A lead-acid cell's negative plate needs a frame that holds its paste and leads 10 A to a strap. Measure from the plate's centreline and the crests it stands on. Those crests are 2.5 mm wide at x = ±68 mm; two more at x = ±24 mm belong to the positive plates and must stay untouched. The strap lies from 492 to 508 mm up, with a slot 5.4 mm wide whose straight part runs from x = -14 to -36 mm. Separators on both sides leave 5 mm for the plate, and the container is 182 mm wide inside. The facing positive plates are active from 18 to 438 mm up. Paste must not drop out in handling. The first build is dry, on a site that may not handle lead. Yearly need: 480,000.

With lead ruled out on site, I cast the grid in zinc, in a book mould parted at the plate's mid-plane. It suits a dry build only, since acid dissolves zinc.

The frame is 174 mm wide and 5 mm thick, with 4 mm sides. Its window runs from 14 to 450 mm up, opposite the active part of the positives. Two feet, 16 mm wide and 10 mm high, stand on the outer crests and hold the frame well above the inner ones.

To lock the paste, 43 level wires fill the front half of the thickness and three upright wires the back half. Each is 2.5 mm deep, so paste runs behind every wire and joins up. The wires taper by 5° a side to leave the mould. The edges of the frame, feet and lug have the same 5°, narrowing from the mid-plane to each face by 0.2 mm an edge. With square edges, the window would shrink tight onto both mould halves. The widths and heights given here hold at the mid-plane, where each foot stands on a blunt ridge.

The top bar rises towards the lug, where the current gathers. The lug is 22 × 5 mm, so 10 A gives 0.09 A/mm².

The model, in CadQuery:

```python
"""Negative grid."""

import cadquery as cq

NEGATIVE_RIB_X = 68
PLATE_W, PLATE_H = 174, 458
TOP_BAR_H, TOP_BAR_RISE = 8, 6
LUG_X, LUG_W, LUG_H = 25, 22, 508
NEG_T, FRAME_W, FOOT_W, FOOT_H, GRID_DRAFT = 5, 4, 16, 10, 5
WINDOW_W, WINDOW_H, WINDOW_Z = PLATE_W - 2 * FRAME_W, PLATE_H - TOP_BAR_H - FOOT_H - FRAME_W, FOOT_H + FRAME_W
WIRE_W = 2.5
WIRES = 43
WIRE_PITCH = 10
STAYS, STAY_W, STAY_PITCH = 3, 3.5, 42  # upright wires of the mesh


def top_bar_outline(side):
    """Top bar and lug of a plate; side is -1 for negative, 1 for positive."""
    left, right, neck = side * LUG_X - LUG_W / 2, side * LUG_X + LUG_W / 2, PLATE_H + TOP_BAR_RISE
    return [(PLATE_W / 2, PLATE_H), (right, neck), (right, LUG_H), (left, LUG_H), (left, neck), (-PLATE_W / 2, PLATE_H)]


def make_negative_grid():
    middle = WINDOW_Z + WINDOW_H / 2
    side_x, lap = (PLATE_W - FRAME_W) / 2, FRAME_W / 2
    right, *lug, left = top_bar_outline(-1)
    # Every bar narrows from the mid-plane to both faces, to leave the mould, and runs on into its neighbour
    grid = (
        cq.Workplane("XZ")
        .polyline([(-PLATE_W / 2, PLATE_H - TOP_BAR_H), (PLATE_W / 2, PLATE_H - TOP_BAR_H), right, lug[0], lug[-1], left])
        .close()
        .extrude(NEG_T / 2, both=True, taper=GRID_DRAFT)
    )
    for x, low, high, width in [
        (0, FOOT_H, WINDOW_Z, PLATE_W),  # bottom bar
        (-side_x, WINDOW_Z - lap, WINDOW_Z + WINDOW_H + lap, FRAME_W),
        (side_x, WINDOW_Z - lap, WINDOW_Z + WINDOW_H + lap, FRAME_W),
        (-NEGATIVE_RIB_X, 0, FOOT_H + lap, FOOT_W),
        (NEGATIVE_RIB_X, 0, FOOT_H + lap, FOOT_W),
        (-LUG_X, PLATE_H, LUG_H, LUG_W),
    ]:
        bar = cq.Workplane("XZ", origin=(x, 0, (low + high) / 2)).rect(width, high - low)
        grid = grid.union(bar.extrude(NEG_T / 2, both=True, taper=GRID_DRAFT))
    # Level wires in the front half and upright ones in the back half, so that the paste keys through
    wires = (
        cq.Workplane("YZ", origin=(-WINDOW_W / 2 - lap, -NEG_T / 4, middle))
        .placeSketch(
            cq.Sketch()
            .rarray(1, WIRE_PITCH, 1, WIRES)
            .trapezoid(WIRE_W, NEG_T / 2, 90 - GRID_DRAFT, angle=90)
        )
        .extrude(WINDOW_W + 2 * lap)
    )
    stays = (
        cq.Workplane("XY", origin=(0, NEG_T / 4, WINDOW_Z - lap))
        .placeSketch(
            cq.Sketch()
            .rarray(STAY_PITCH, 1, STAYS, 1)
            .trapezoid(STAY_W, NEG_T / 2, 90 - GRID_DRAFT)
        )
        .extrude(WINDOW_H + 2 * lap)
    )
    return grid.union(wires).union(stays)


result = make_negative_grid()
```
